Seal for the cover of a small robot arm joint, which is opened for service.

- The joint's barrel is 78 mm outside and 70 mm inside. Its end is cut at 15° to the square, so the land is slightly oval.
- The cover comes down parallel to the land and stops 1.06 mm from it. Screws inside the barrel set that gap.
- A locating lip on the cover, 68.8 mm across, passes through the seal into the bore.
- The seal stays on the barrel when the cover is off, and must not show outside.
- The cover is a thin plastic shell, so the closing force must be low.
- Protection: IP54, against dew and drizzle.
- Quantity: 60 a year.

With a thin cover and a fixed gap, soft closed-cell EPDM foam is the safe choice, since open cells would let water through and a solid rubber ring would bend the shell between its screws. A sheet 1.5 mm thick is pressed to 1.06 mm, about 30%.

The 15° cut stretches the 70 mm bore to 72.5 mm one way. I draw the ring as a slot shape with that 2.5 mm between its end centres: 70 × 72.5 mm inside and 77 × 79.5 mm outside. The land is 78 × 80.8 mm, so the edge stays back from view by 0.5 mm at the sides and 0.6 mm at the ends. Between them the slot shape is fuller than the true oval, and only 0.2 mm is left, so the ring is glued with its inner edge flush with the bore at the sides and ends. Between them the inner edge stands up to 0.3 mm back from the bore.

That leaves a strip 3.5 mm wide, enough to glue to the barrel. It is laser cut from sheet, which needs no die.

CAD program (CadQuery, mm):

```python
"""Small cap gasket."""

from math import cos, radians
import cadquery as cq

RIM_SLANT = 15
CAP_FOAM = 1.5
d, wall = 78, 4
bore = d - 2 * wall

# An oval of foam on the slanted rim, drawn free.
stretch = round(bore / cos(radians(RIM_SLANT)) - bore, 1)
result = (
    cq.Workplane("XY")
    .slot2D(stretch + d - 1, d - 1)
    .slot2D(stretch + bore, bore)
    .extrude(CAP_FOAM)
)
```
